Front half of a tilting camera housing on a drone's gimbal. Origin on the tilt axis (x) at the housing's middle; the lens looks toward −y. In mm:

- The back half meets this one at y 0, with two M1.6 x 5 screws at z ±12.6, which enter 2.6 deep.
- Tilt motor's output: Ø6 with a flat 2.5 behind its axis, from x 14 to 11, on the y 0 plane.
- Bearing pin: Ø3, from x −14 inward.
- Gimbal fork: faces at x ±14.5, back at y 18.8. The housing turns between them from 135° down to 45° up.
- Lens bezel: Ø16.94 spigot, flange seated at y −13.
- Camera block inside: 15 x 15 x 6, about the origin.

Peak tilt torque is 0.0046 N m. The camera gives off 1.5 W. Keep mass low and close to the axis. 50,000 a year, for outdoor use.

A ball turns in the least room, so the housing is a sphere of 16.5 mm radius, cut flat at x ±14 to clear the fork by 0.5 mm. The flats draw in by 2° toward the front, which lets the half leave its die.

A380 spreads the camera's heat and casts thin: the wall is 1.4 mm. Die casting fits 50,000 a year, and only the two M1.6 holes are drilled and tapped. Paint protects the outside.

The flat sides are thicker, 2.6 mm where the halves meet, because the motor's output and the bearing pin are held there. Each hole is split by the joint, so it needs no slide in the die, and this half has a half-round seat for each. The output's flat lies in the back half and keys the housing to it. Output and pin are pushed in from the sides and glued.

The front is cut flat at y −13 with a 17 mm hole, which leaves the bezel 0.03 mm all round. The cut alone would thin the wall to 0.5 mm at the hole's edge, less than A380 fills reliably, so the rim round the hole is thickened on its inside, back to y −11.6, which makes it 1.4 mm. The hole widens inward by 2° to leave the die, so the bezel's gap grows to 0.08 mm at the back of the rim. Two bosses, about 6 mm across, carry the threads, 3.4 mm deep.

The part in CadQuery (millimetres):

```python
"""Camera front."""

import math
import cadquery as cq

BALL_R = 16.5
BALL_FLAT = 14
BALL_WALL = 1.4
LENS_HOLE = 17
SPIGOT_D = 6
SIDES = (1, -1)
TAP_DRILLS = {1.6: 1.25, 2: 1.6, 2.5: 2.05}


def tan(angle):
    return math.tan(math.radians(angle))


def turned(profile, at=(0, 0, 0)):
    """A solid of revolution about y from (radius, y) corners."""
    return cq.Workplane("XY", origin=at).polyline(profile).close().revolve(360, (0, 0), (0, 1))


def tapped(at, d, thread, depth):
    """A tapped hole toward -y: the thread at its major diameter, the core hole and the drill's point."""
    core = TAP_DRILLS[d]
    return turned([(0, 0.5), (d / 2, 0.5), (d / 2, -thread), (core / 2, -thread), (core / 2, -depth), (0, -depth - 0.3 * core)], at)


LENS_SEAT = 13
BALL_SCREW_Z = 12.6
BALL_TAPS = [((0, 0, side * BALL_SCREW_Z), 1.6, 3.4, 4.6) for side in SIDES]


def ball(radius):
    return cq.Workplane("XZ").sphere(radius)


def clip(half):
    """The space in front of y = 0 between two drafted sides."""
    end = half - 20 * tan(2)
    return cq.Workplane("XY").polyline([(-half, 0), (half, 0), (end, -20), (-end, -20)]).close().extrude(25, both=True)


def front_of(y):
    return cq.Workplane("XZ", origin=(0, y, 0)).rect(40, 40).extrude(20)


def ball_half():
    """The front half of the camera's shell."""
    half = ball(BALL_R).intersect(clip(BALL_FLAT))
    half = half.cut(ball(BALL_R - BALL_WALL).intersect(clip(BALL_FLAT - 2.6)))
    for side in SIDES:
        boss = turned([(0, 0), (3, 0), (3.6, -14), (0, -14)], (0, 0, side * BALL_SCREW_Z))
        half = half.union(boss.intersect(ball(BALL_R - BALL_WALL / 2)))
    spigot = cq.Workplane("YZ", origin=(BALL_FLAT - 4, 0, 0)).circle((SPIGOT_D + 0.06) / 2).extrude(5)
    pivot = cq.Workplane("YZ", origin=(-BALL_FLAT - 1, 0, 0)).circle(3.04 / 2).extrude(5)
    return half.cut(spigot).cut(pivot)


def camera_front_casting():
    rim = ball(BALL_R - BALL_WALL / 2).intersect(front_of(BALL_WALL - LENS_SEAT))  # keeps the rim round the lens hole as thick as the wall
    hole = turned([(0, 0), (LENS_HOLE / 2, 0), (LENS_HOLE / 2 + 3.5 * tan(2), 3.5), (0, 3.5)], (0, -LENS_SEAT, 0))  # widens inward, to leave the die
    return ball_half().union(rim).cut(front_of(-LENS_SEAT)).cut(hole)


front = camera_front_casting()
for tap in BALL_TAPS:
    front = front.cut(tapped(*tap))

result = front
```
